- Job: turn the tilt wheel of a hand-operated rotary table, and hold the load when the crank is let go.
- Datum: the point on the shaft's axis nearest the wheel's axis. Stations run towards the crank.
- Wheel: 72 teeth, normal module 2.5, axes 107.7 mm apart.
- Two bushes of 20 mm bore, at -53 to -33 and 112 to 132.
- Two thrust bearings, 20 x 35 x 10 mm, against fixed faces at 99 and 132.
- A spur wheel of 16 mm bore sits at 156 to 176. It brings up to 200 N × 0.11 m × 2.5 = 55 N m.
- Thrust: 265 / 0.09 = 2.9 kN in use, 55 × 72 × 0.41 / 0.09 = 18 kN if the crank is forced against a stop, 0.41 being the worm's efficiency at a friction of 0.1.
- The shaft enters from the crank's end through a 41.5 mm bore.
- Stiff grease, friction about 0.1. Thirty a year.

Holding the load decides the thread. A single start on a 35 mm pitch diameter gives a lead angle of 4.1°. Friction of 0.1 corresponds to 5.7°, so the wheel cannot drive the worm; vibration is still to be tested.

I turn the shaft from 42CrMo4 and cut the thread between centres. It is nitrided with the threaded ends masked, then the journals are ground and the flanks polished.

The thread is 40 mm across and passes the bore with 0.75 mm a side. The necks beside it are 28 mm, just under the 28.75 mm root, so the tool runs out freely. One neck ends in a shoulder for the first thrust bearing. An M20 x 1 nut behind the second takes out the end play.

The spur wheel's seat ends 0.5 mm short of the wheel's face, so a washer can clamp it. The key seat leaves about 13 mm of shaft: 16 × 55,000 / (π × 13³) = 127 MPa.

The part in CadQuery (millimetres):

```python
"""Tilt worm."""

import cadquery as cq
import math

SLIP = 0.03
PITCH = {4: 0.7, 6: 1, 8: 1.25, 10: 1.5, 12: 1.75, 16: 2}
KEYS = {15: (5, 5, 16, 3, 2.3), 16: (5, 5, 16, 3, 2.3), 20: (6, 6, 25, 3.5, 2.8), 48: (14, 9, 80, 5.5, 3.8), 55: (16, 10, 45, 6, 4.3)}
THRUSTS = {20: (35, 10, 21, 0.3, 5.556, 13), 40: (60, 13, 42, 0.6, 7.144, 19)}


def worm_drive(module, d, length):
    """A single-start, right-handed worm of pitch diameter d; normal module, 20 degrees."""
    helix = math.asin(module / d)
    return dict(module=module, d=d, length=length, lead=math.pi * module / math.cos(helix))


TILT_DRIVE = worm_drive(2.5, 35, 50)
TILT_SHAFT_D = 20
TILT_BUSH_L = 20
PILOT_Y = -33
CAP_IN = 99
CAP_OUT = 132
SPUR_BORE = 16
SPUR_Y = 156
SPUR_W = 20

CAP_BACK = CAP_OUT + THRUSTS[TILT_SHAFT_D][1]
TILT_WORM_END = SPUR_Y + SPUR_W - 0.5
TILT_TIP = TILT_DRIVE["d"] + 2 * TILT_DRIVE["module"]
TILT_WORM_L = TILT_DRIVE["length"]
TILT_COLLAR = CAP_IN - THRUSTS[TILT_SHAFT_D][1]
PILOT_D, TILT_JOURNAL = TILT_SHAFT_D - SLIP, (CAP_IN - 3, CAP_BACK - 1.5)
TILT_WORM = [(0, PILOT_Y - TILT_BUSH_L), (PILOT_D, PILOT_Y - TILT_BUSH_L, 1), (PILOT_D, PILOT_Y + 3), (28, PILOT_Y + 3, 0.5), (28, -TILT_WORM_L / 2),
             (TILT_TIP, -TILT_WORM_L / 2, 2), (TILT_TIP, TILT_WORM_L / 2, 2), (28, TILT_WORM_L / 2), (28, TILT_COLLAR, 0.3), (TILT_SHAFT_D, TILT_COLLAR),
             (TILT_SHAFT_D, SPUR_Y, 0.7), (SPUR_BORE - SLIP, SPUR_Y), (SPUR_BORE - SLIP, TILT_WORM_END, 0.5), (0, TILT_WORM_END)]


def corners(outline):
    """A half section as (radius, station) points, with its chamfers."""
    plain, points = [(p[0] / 2, p[1]) for p in outline], []
    for k, (p, (_, _, *size)) in enumerate(zip(plain, outline)):
        sides = plain[k - 1], plain[(k + 1) % len(plain)]
        points += [tuple(a + (b - a) * size[0] / math.dist(p, q) for a, b in zip(p, q)) for q in sides] if size else [p]
    return points


def groove(d, start, end):
    return cq.Workplane("XY", origin=(0, 0, start)).circle(d / 2 + 10).circle(d / 2).extrude(end - start)


def tapped_hole(size, length, end):
    pitch = PITCH[size]
    d = round(size - pitch + 0.01, 1)
    top = cq.Workplane("XY", origin=(0, 0, end))
    drilled = top.circle(d / 2).extrude(-(length + 3 * pitch))
    return drilled.union(top.circle(size / 2).extrude(-length))


def key_seat(shaft, station):
    width, height, length, depth = KEYS[shaft][:4]
    return cq.Workplane("YZ", origin=(shaft / 2 - depth, 0, station)).slot2D(length, width, 90).extrude(height)


def worm_groove(drive):
    """The turns of the worm's groove."""
    lead, radius = drive["lead"], drive["d"] / 2
    root, out = -1.25 * drive["module"], 1.2 * drive["module"]
    path = cq.Wire.makeHelix(lead, lead, radius)
    profile = [(radius + r, side * (lead / 4 + r * math.tan(math.radians(20)))) for r, side in ((root, -1), (out, -1), (out, 1), (root, 1))]
    turn = cq.Workplane("XZ").polyline(profile).close().sweep(path, isFrenet=True)
    count = int(drive["length"] / 2 / lead + 1.3)
    return [turn.translate((0, 0, k * lead)) for k in range(-count, count)]


shaft = cq.Workplane("XZ").polyline(corners(TILT_WORM)).close().revolve(360, (0, 0, 0), (0, 1, 0))
shaft = shaft.cut(groove(PILOT_D, *TILT_JOURNAL))
for turn in worm_groove(TILT_DRIVE):
    shaft = shaft.cut(turn)
shaft = shaft.cut(key_seat(SPUR_BORE, SPUR_Y + SPUR_W / 2))
shaft = shaft.cut(tapped_hole(6, 14, TILT_WORM_END))

result = shaft
```
